Between a valve's wet half and its air cylinder sits this fixed part, which backs a thin diaphragm against 5.5 bar of water, guides a 5.7 mm stem through a 1.6 stroke and holds 5.5 bar of pilot air above it. Taking the valve body's top face as z 0, the body has a 25 recess with its floor at -1.5, where the diaphragm's rim, 19.4 to 23.1 in diameter, lies flush and must be kept down; the housing above has a 26 bore ending in a shoulder at 5.3, and its mouth widens to 27. Air pushes the part down with about 280 N, the diaphragm's neck needs room to rise in the middle, and any water above the diaphragm must reach a slot in the body's top face at the rear; 2,000 are made a year.

PVDF is stiffer than PTFE, resists acid and turns cleanly. Guide bore, spigot and seal grooves are cut in one chucking, so they share an axis.

A 24.9 spigot stands in the recess and a 25.9 flange centres the housing. The foot covers the diaphragm's rim. Where it rests on the recess floor outside the rim, 280 N gives about 4 MPa. The underside is flat near the rim and curves up 1.8 to a 7.4 throat, so the web has a smooth surface to lie on when it rises.

Both seals use 1.5 cord. The outer one is static and squeezed 23%. The stem's groove has an 8.3 root for 13%, to keep friction low. A 1 mm radial hole drains the space over the web into the ring gap at the housing's mouth, which leads to the slot, so the retainer needs no lining up.

The model, in build123d:

```python
"""Retainer. Stands in the body's recess: keeps the diaphragm's rim down, backs the web, guides the stem and centres the housing."""

from build123d import *

PLAY = 0.1  # off the diameter of what slips or slides in a bore
BODY_H = 24.5
GROOVE_IN = 19.5
RECESS_D = 25
RECESS_Z = 23
REGISTER_D = 26
REGISTER_Z = 5.3
STATIC_Z = 2.5
STEM_D = 5.7
GUIDE_R = 0.6
STATIC_ROOT = 23.7
STEM_ROOT = 8.3
SMALL_GROOVE = 2
BACKING_D, BACKING_R, THROAT_D, HOLLOW = 11, 5, 7.4, 1.8  # the shape of the open web
DRAIN_D, DRAIN_Z, FLANGE_Z = 1, 0.2, 0.8
RETAINER_FOOT = RECESS_Z - BODY_H
UP = (Align.CENTER, Align.CENTER, Align.MIN)


def half_section(*points):
    """What is revolved about z: points are (diameter, z) or (diameter, z, corner radius)."""
    with BuildSketch(Plane.XZ) as half:
        Polygon(*[(p[0] / 2, p[1]) for p in points], align=None)
        for d, z, radius in (p for p in points if len(p) == 3):
            fillet(half.vertices().sort_by_distance((d / 2, z, 0))[0], radius)
    return half.sketch


def groove(d, root, z, width):
    return [(d, z - width / 2), (root, z - width / 2), (root, z + width / 2), (d, z + width / 2)]


def backing():
    """The retainer's underside, on which the water lays the web."""
    return [(GROOVE_IN, RETAINER_FOOT), (BACKING_D, RETAINER_FOOT, BACKING_R), (THROAT_D, RETAINER_FOOT + HOLLOW),
            (STEM_D + PLAY, RETAINER_FOOT + HOLLOW)]


spigot, flange, guide = RECESS_D - PLAY, REGISTER_D - PLAY, STEM_D + PLAY
with BuildPart() as retainer:
    revolve(half_section((flange, REGISTER_Z), *reversed(groove(flange, STATIC_ROOT, STATIC_Z, SMALL_GROOVE)),
                         (flange, FLANGE_Z), (spigot, FLANGE_Z), (spigot, RETAINER_FOOT), *backing(),
                         *groove(guide, STEM_ROOT, STATIC_Z, SMALL_GROOVE), (guide, REGISTER_Z, GUIDE_R)))
    # The dry side of the web breathes to the weep slot
    with Locations((0, 0, DRAIN_Z)):
        Cylinder(DRAIN_D / 2, RECESS_D / 2, rotation=(-90, 0, 0), align=UP, mode=Mode.SUBTRACT)

result = retainer.part
```
